Carries a crane's radio receiver over a crowded strip of its power pack's base plate. Datum: the middle of the strip, on the plate; y runs along the strip.

- Receiver: under 1 kg, 220 × 100 mm, with its underside 154.5 above the plate. Two M6 screws from above hold it, at y = −52 and y = 192.
- Base plate: tapped M6 at y = −237 and y = 237. Its edge is 32 from the strip's middle line.
- A cabinet's foot flange, from y = −147 to y = 113, runs into the strip on the other side and must stay accessible.
- The foot of the pump motor's stand takes up that same side of the strip from y = 250 on, to within 9 of the middle line.
- Shaking while the machine drives; rain.
- 20 a year.

The flange blocks the middle of the strip, so the shelf has to bridge it. One strip of 3.04 mm S235, 64 mm wide, is laser cut and folded four times into a table with two outward feet. Its uprights are 430 mm apart over their outside, well clear of both ends of the flange. The width uses the strip right up to the plate's edge.

A folded piece needs no welding, and is zinc plated by itself. Each foot takes one M6 screw in a 6.6 mm hole. It ends 12 mm beyond the screw, which leaves 1 mm to the motor's stand, so it must not grow longer there.

Three millimetres of sheet hold too few threads for the receiver's screws, which must stand the shaking. The top therefore has two 8.7 mm holes for pressed-in M6 nuts, and the receiver comes off from above with one key. Each upright also has two slots.

The part in FreeCAD (millimetres):

```python
"""Receiver shelf."""

import math
import FreeCAD as App
import Part
from FreeCAD import Vector

T2 = 1.9
T3 = 3.04
T5 = 4.76
T6 = 6.35
T10 = 9.53
BEND_R = {T2: 2, T3: 4, T5: 8, T10: 22}  # inside radius on the brake
CLEARANCE = {3: 3.4, 4: 4.5, 5: 5.5, 6: 6.6, 8: 9, 10: 11, 12: 13.5, 14: 14.5, 16: 17.5, 20: 21}
CLINCH = {4: (5.4, 7.9, 2), 6: (8.7, 11, 4)}  # self-clinching nuts: hole, outside, height
DECK_Z = 606  # underside of the frame that bears the base plate, from the floor
RAIL_H = 165.1
RAIL_TOP = DECK_Z + RAIL_H
PACK_Z = RAIL_TOP + T6
SHELF_L = 430
SHELF_W = 64
SHELF_Z = 932
SHELF_FEET = (-SHELF_L / 2 - 22, SHELF_L / 2 + 22)
BOX_LUG = 122
BOX_SHIFT = 70


def joined(stretches):
    """A face from its corners in turn; each is one point, or the start, middle and end of an arc."""
    edges = []
    for here, following in zip(stretches, stretches[1:] + stretches[:1]):
        if len(here) == 3:
            edges.append(Part.Arc(*here).toShape())
        if (following[0] - here[-1]).Length > 1e-6:
            edges.append(Part.LineSegment(here[-1], following[0]).toShape())
    return Part.Face(Part.Wire(edges))


def outline(*corners):
    """A face on the YZ plane through corners (y, z), or (y, z, radius) where they are rounded."""
    points, stretches = [Vector(0, *c[:2]) for c in corners], []
    for k, (corner, p) in enumerate(zip(corners, points)):
        if len(corner) < 3 or not corner[2]:
            stretches.append([p])
            continue
        a, b = (points[k - 1] - p).normalize(), (points[(k + 1) % len(points)] - p).normalize()
        half, r = math.acos(a.dot(b)) / 2, corner[2]
        stretches.append([p + a * (r / math.tan(half)), p + (a + b).normalize() * (r / math.sin(half) - r), p + b * (r / math.tan(half))])
    return joined(stretches)


def folded(t, *points):
    """The section of a folded sheet: the points follow one face, and the metal lies to their left."""
    r, path, near, far = BEND_R[t], [Vector(0, *p) for p in points], [], []
    lefts = [Vector(0, -(b - a).z, (b - a).y).normalize() for a, b in zip(path, path[1:])]
    for k, p in enumerate(path):
        a, b = lefts[max(k - 1, 0)], lefts[min(k, len(lefts) - 1)]
        q, turn = p + (a + b) * (t / (1 + a.dot(b))), a.cross(b).x
        radii = (0, 0) if abs(turn) < 1e-9 else (r + t, r) if turn > 0 else (r, r + t)
        near.append((p.y, p.z, radii[0]))
        far.append((q.y, q.z, radii[1]))
    return outline(*near, *far[::-1])


def slot(length, width, z, along):
    """A slot through both legs, its length in the direction along."""
    centre = Vector(0, -SHELF_L / 2 - 1, z)
    across = along.cross(Vector(0, 1, 0))
    r, s = width / 2, (length - width) / 2
    face = joined([
        [centre + along * s + across * r, centre + along * (s + r), centre + along * s - across * r],
        [centre - along * s - across * r, centre - along * (s + r), centre - along * s + across * r],
    ])
    return face.extrude(Vector(0, SHELF_L + 2, 0))


y, h = SHELF_L / 2, SHELF_Z - PACK_Z
section = folded(T3, (-y - 34, 0), (-y + T3, 0), (-y + T3, h - T3), (y - T3, h - T3), (y - T3, 0), (y + 34, 0))
shelf = section.translated(Vector(-SHELF_W / 2, 0, 0)).extrude(Vector(SHELF_W, 0, 0))

cutters = [
    slot(70, 30, 56, Vector(0, 0, 1)),
    slot(44, 24, 118, Vector(1, 0, 0)),
]
for v in SHELF_FEET:
    cutters.append(Part.makeCylinder(CLEARANCE[6] / 2, T3 + 2, Vector(0, v, -1)))
for s in (-1, 1):
    cutters.append(Part.makeCylinder(CLINCH[6][0] / 2, T3 + 2, Vector(0, BOX_SHIFT + s * BOX_LUG, h - T3 - 1)))

result = shelf.cut(cutters)
Part.show(result)
```
